- The middle one of eleven contact levers in a breaker pole. It touches first and parts last, so the arc burns on its tip. Closed, it carries its share of 4000 A; while breaking, up to 50 kA for about 20 ms.
- Datum: its 8 mm pivot pin. It rocks 5°.
- Neighbouring levers leave a slot 7.9 wide.
- Tip: a tungsten-based pad, 10 high and 3 thick, is brazed on. Its back lies 28 behind the pin, its middle 73 above.
- Spring: 6.5 outside, pushing rearward with about 54 N at first touch; it bears 9 behind the pin and 45 above.
- Rest stop: the carrier's flat web, 16 in front, from 62 below to 67 above.
- Braid: 105 mm², 7.4 wide, welded on from below. Its end reaches from 16 in front to 2 behind the pin, its front half up to 63 below, its rear half to 53.
- Yearly need: 12,000.

A flat lever with every interface in its outline can be blanked from copper strip, which suits 12,000 a year. Only the pivot hole is reamed, to 8.1.

- **Thickness:** 7.5 leaves 0.2 to each neighbour, so it rocks freely.
- **Section:** beside the pin 17.9 mm of width remains, or 134 mm². A share of 364 A gives 2.7 A/mm². Breaking 50 kA for 20 ms warms this section by only about 16 K, since (50,000/134)² × 0.02 s is 2800 A²s/mm⁴.
- **Head:** a straight rear edge seats the tip. At first touch the spring presses it with 54 × 45/73 = 33 N.
- **Spring seat:** a notch 1 deep and 7 high keeps the spring from wandering.
- **Tail:** its flat front edge rests on the carrier's web; above that the edge recedes, so the lever can rock. A half lap at the bottom matches the braid's end.

Silver plating comes after the tip is brazed, as brazing heat would spoil it.

The part in CadQuery (millimetres):

```python
"""Arcing finger. The origin is the carrier's pivot, 7 in front of the finger's own pin and 58 below it; y points to the rear, z up."""

import cadquery as cq

CARRIER_PIVOT = (128, 85)
FINGER_PIVOT = (135, 143)
FINGER_T = 7.5
CONTACT_Y = 166
TIP_T = 3
FINGER_TAIL = (119, 80)
FINGER_BELLY, FINGER_BACK, FINGER_SEAT = [(148, FINGER_PIVOT[1], 30), (CONTACT_Y - TIP_T, 182, 10)], [(122, 147, 10), (FINGER_TAIL[0], 108, 10)], 3.5
ARCING_HEAD = [(CONTACT_Y - TIP_T, 223, 2), (154, 230, 2), (143, 198, 10)]
CONTACT_SPRING = (FINGER_TAIL[0], 188)
CONTACT_SPRING_L = 25
FINGER_PIN_D = 8
BRAID_END = 18
BRAID_LAP = 10


def side(x=0, origin=(0, 0)):
    """A side view at x. The point named origin becomes the piece's own."""
    return cq.Workplane("YZ", origin=(x, -origin[0], -origin[1]))


def outline(*corners):
    """A polygon as a sketch; a corner's third number is its radius."""
    points = [c[:2] for c in corners]
    sketch = cq.Sketch().polygon(points + points[:1])
    for c in corners:
        if len(c) > 2:
            nearest = cq.selectors.NearestToPointSelector((c[0], c[1], 0))
            sketch = sketch.vertices(nearest).fillet(c[2]).reset()
    return sketch


def half_lap(corner):
    """The step on which a braid's end is welded to a finger, from its front corner."""
    y, z = corner
    return [(y, z), (y + BRAID_END / 2, z), (y + BRAID_END / 2, z + BRAID_LAP), (y + BRAID_END, z + BRAID_LAP)]


y, z = CONTACT_SPRING[0] + CONTACT_SPRING_L, CONTACT_SPRING[1]
seat = [(y - 1, z + FINGER_SEAT), (y, z + FINGER_SEAT), (y, z - FINGER_SEAT), (y - 1, z - FINGER_SEAT)]

profile = (
    outline(*half_lap(FINGER_TAIL), *FINGER_BELLY, *ARCING_HEAD, *seat, (y - 1, z - 10, 5), *FINGER_BACK)
    .push([FINGER_PIVOT])
    .circle((FINGER_PIN_D + 0.1) / 2, mode="s")
    .reset()
)

result = side(-FINGER_T / 2, CARRIER_PIVOT).placeSketch(profile).extrude(FINGER_T)
```
